This chassis carries a 12 kg control unit. Datum in mm: x from the left seen from behind, y forward from the rear face, z up from the shelf.
- Feet: 10 high, M4 at x 25/170, y 70/430. Shelf screws: M4 at x 20/175, y 25/463.
- Cover: underside z 119, M3 at x 6/189, y 136/343. Its earth tab hangs down behind the rear panel at x 9–21, y 1–2.
- Rear panels: y 0–1, x 0–195. M3 at (x, z) 5,38; 5,90; 101,16. M4 earth at 41,16 and 178,16. The right-hand one, the signal panel, has a top flange that runs forward to y 11 at x 162.5–195, z 118–119.
- Front plate: y 470, M3 at x 6/189, z 34/100.
- Heat sink: M3 from below at x 135.5, y 115/255/395; from the left at z 44, y 150/205/260.
- Signal frame: M3 at x 157, y 80/162/244.
- Heater board: M3 at x 40/134, y 50/92. Mains earth: M4 at 22,54.
- Fan baffle: 192 wide, enters from above, stands at y 443. M3 at x 40/155, y 451.
- Wiped with alcohol; no shedding. 1,500 a year.

Floor and both walls are one U of 1 mm stainless 304, left bare so that nothing can flake and earth joints need no masking. At 1,500 a year a turret punch and press brake make it without dedicated dies.

The walls end in rims turned 11 mm inward, which stiffen them and take the cover screws. That leaves an opening of 173 mm, too narrow for the 192 mm baffle. Both rims are therefore cut away from y 368 to 398; the baffle goes down there and slides forward.

Three tabs, 11 mm wide, rise from the floor for the rear panels, and flanges on the walls take the front plate. One millimetre of sheet holds only two M3 pitches, so threads are drawn collars with at least 2.1 mm of thread. The sink's side holes are countersunk to keep the left wall flush. The shelf screws get 5.4 mm holes for clinch nuts.

The model, in CadQuery:

```python
"""Chassis."""

import cadquery as cq

T = 1                                       # sheet; every bend's inside radius is one thickness
BEND = 2 * T
RELIEF, RELIEF_DEPTH = 1.5, 3.5
WIDTH, LENGTH = 195, 470
BOTTOM, TOP = 10, 120
FLOOR, DECK = BOTTOM + T, TOP - T           # inner faces of floor and cover
FLANGE, EDGE = 11, 6                        # flange width, screw line
COLLAR_H = {3: 1.1, 4: 1.2}
CLEAR_D, CLINCH_D, SINK_D, SINK_HOLE = 3.6, 4.2, 6, 4.7
FEET = [(x, y) for x in (25, WIDTH - 25) for y in (70, 430)]
ANCHORS = [(x, y) for x in (20, WIDTH - 20) for y in (25, 463)]  # M4 nuts in the floor, which bolt the unit to its rack shelf
RIM_GAP = (368, 398)                        # the fan baffle goes in here
SIDE_SCREW_Y, SIDE_SCREW_Z = (150, 205, 260), 44
TONGUE_Y, TONGUE_TOP = (35, 59), 35         # tongue low in the left wall, cut free at its sides and top
LEFT_FLANGE_Z, LEFT_FLANGE_W = (27, 95), 9
LEFT_WINDOWS = [(33, 43), (59, 71), (85, 96.5)]
RIM_SCREWS = [(x, y) for x in (EDGE, WIDTH - EDGE) for y in (136, 343)]
EARTH_TAB_X = (9, 21)
LEFT_SCREWS = [(5, 38), (5, 90)]
FLOOR_SCREW = (101, 16)
FLOOR_EARTH = (41, 16)
SIGNAL_EARTH = (178, 16)
FLOOR_TAB_W, NUT_SHANK = 11, 5.4
MAINS_EARTH = (22, 54)
FRONT_SCREWS = [(x, z) for x in (EDGE, WIDTH - EDGE) for z in (34, 100)]
FRONT_FLANGE_Z = (28, 106)
LEG_SCREWS = [(135.5, y) for y in (115, 255, 395)]
BAFFLE_SCREWS = [(40, 451), (155, 451)]
FRAME_SCREWS = [(157, y) for y in (80, 162, 244)]


def about(middle, size):
    return middle - size / 2, middle + size / 2


HEATER_SCREWS = [(x, y) for x in about(87, 94) for y in about(71, 42)]


def block(xs, ys, zs):
    return (
        cq.Workplane()
        .box(xs[1] - xs[0], ys[1] - ys[0], zs[1] - zs[0], centered=False)
        .translate((xs[0], ys[0], zs[0]))
    )


def fold(corner, root, tip, width):
    """Bent sheet, centred on its outer corner; root and tip are the vectors from there along its two legs."""
    root, tip = cq.Vector(*root), cq.Vector(*tip)
    return (
        cq.Workplane(cq.Plane(corner, root, root.cross(tip)))
        .moveTo(root.Length, 0)
        .lineTo(BEND, 0)
        .tangentArcPoint((0, BEND), relative=False)
        .lineTo(0, tip.Length)
        .lineTo(T, tip.Length)
        .lineTo(T, BEND)
        .tangentArcPoint((BEND, T), relative=False)
        .lineTo(root.Length, T)
        .close()
        .extrude(width / 2, both=True)
    )


def collars(body, plane, points, way, thread=3):
    """Drawn and tapped collars, standing up (way 1) or down (way -1) from the plane."""
    height = COLLAR_H[thread]
    return (
        body.copyWorkplane(plane)
        .pushPoints(points)
        .circle((thread + T) / 2)
        .extrude(way * height)
        .copyWorkplane(plane)
        .pushPoints(points)
        .circle(thread / 2)
        .extrude(height, combine="cut", both=True)
    )


start = T + RELIEF_DEPTH

# floor, walls and top rims
body = (
    block((0, WIDTH), (T, LENGTH), (BOTTOM, DECK))
    .edges("|Y")
    .fillet(BEND)
    .faces("|Y")
    .shell(-T)
    .cut(block((FLANGE, WIDTH - FLANGE), (0, LENGTH + T), (DECK - T, TOP)))
)

# flange for the rear panel, relieved along its bend
body = body.cut(block((0, T), (T, start), (LEFT_FLANGE_Z[0] - RELIEF, LEFT_FLANGE_Z[1] + RELIEF)))
body = body.union(
    fold((0, T, sum(LEFT_FLANGE_Z) / 2), (0, RELIEF_DEPTH, 0), (LEFT_FLANGE_W, 0, 0), LEFT_FLANGE_Z[1] - LEFT_FLANGE_Z[0])
)
for zs in LEFT_WINDOWS:
    body = body.cut(block((0, BEND), (T, start), zs))

# floor tabs
for x, z in (FLOOR_EARTH, FLOOR_SCREW, SIGNAL_EARTH):
    body = body.cut(block(about(x, FLOOR_TAB_W + 2 * RELIEF), (T, start), (BOTTOM, FLOOR)))
    body = body.union(fold((x, T, BOTTOM), (0, RELIEF_DEPTH, 0), (0, 0, FLANGE), FLOOR_TAB_W))

# flanges for the front plate
for wall, inward in ((0, 1), (WIDTH, -1)):
    body = body.cut(
        block(
            about(wall + inward * T / 2, T),
            (LENGTH - RELIEF_DEPTH, LENGTH),
            (FRONT_FLANGE_Z[0] - RELIEF, FRONT_FLANGE_Z[1] + RELIEF),
        )
    )
    body = body.union(
        fold(
            (wall, LENGTH, sum(FRONT_FLANGE_Z) / 2),
            (0, -RELIEF_DEPTH, 0),
            (inward * FLANGE, 0, 0),
            FRONT_FLANGE_Z[1] - FRONT_FLANGE_Z[0],
        )
    )

# top rims: room for the cover's earth tab and the signal panel, reliefs beside the screws
body = body.cut(block((EARTH_TAB_X[0] - 1, FLANGE), (T, start), (DECK - T, DECK)))
body = body.cut(block((WIDTH - FLANGE, WIDTH), (T, FLANGE + 1), (DECK - RELIEF_DEPTH, DECK)))
for x, y in RIM_SCREWS:
    xs = (0, BEND) if x == EDGE else (WIDTH - BEND, WIDTH)
    body = body.cut(block(xs, about(y, 8), (DECK - RELIEF_DEPTH, DECK)))
body = body.cut(block((0, WIDTH), RIM_GAP, (DECK - RELIEF_DEPTH, DECK)))

# tongue in the left wall: the gap over it, then the slots at its sides
body = body.cut(block((0, T), TONGUE_Y, (TONGUE_TOP - 5, TONGUE_TOP)))
for y in (TONGUE_Y[0], TONGUE_Y[1] - RELIEF):
    body = body.cut(block((0, T), (y, y + RELIEF), (BOTTOM + EDGE, TONGUE_TOP)))

# screw collars
floor = cq.Workplane("XY", origin=(0, 0, FLOOR))
rim = cq.Workplane("XY", origin=(0, 0, DECK - T))
rear = cq.Workplane("XZ", origin=(0, 2 * T, 0))
front = cq.Workplane("XZ", origin=(0, LENGTH - T, 0))
body = collars(body, rim, RIM_SCREWS, -1)
body = collars(body, rear, LEFT_SCREWS + [FLOOR_SCREW], -1)
body = collars(body, front, FRONT_SCREWS, 1)
body = collars(body, rear, [FLOOR_EARTH, SIGNAL_EARTH], -1, 4)
body = collars(body, floor, FEET, 1, 4)

# countersinks in the left wall, plain holes in the floor
result = (
    body.copyWorkplane(cq.Workplane("ZY"))
    .pushPoints([(SIDE_SCREW_Z, y) for y in SIDE_SCREW_Y])
    .cskHole(SINK_HOLE, SINK_D, 90, depth=T)
    .copyWorkplane(floor)
    .pushPoints(LEG_SCREWS + FRAME_SCREWS + BAFFLE_SCREWS)
    .hole(CLEAR_D, T)
    .pushPoints(HEATER_SCREWS)
    .hole(CLINCH_D, T)
    .pushPoints([MAINS_EARTH])
    .hole(4, T)
    .pushPoints(ANCHORS)
    .hole(NUT_SHANK, T)
)
```
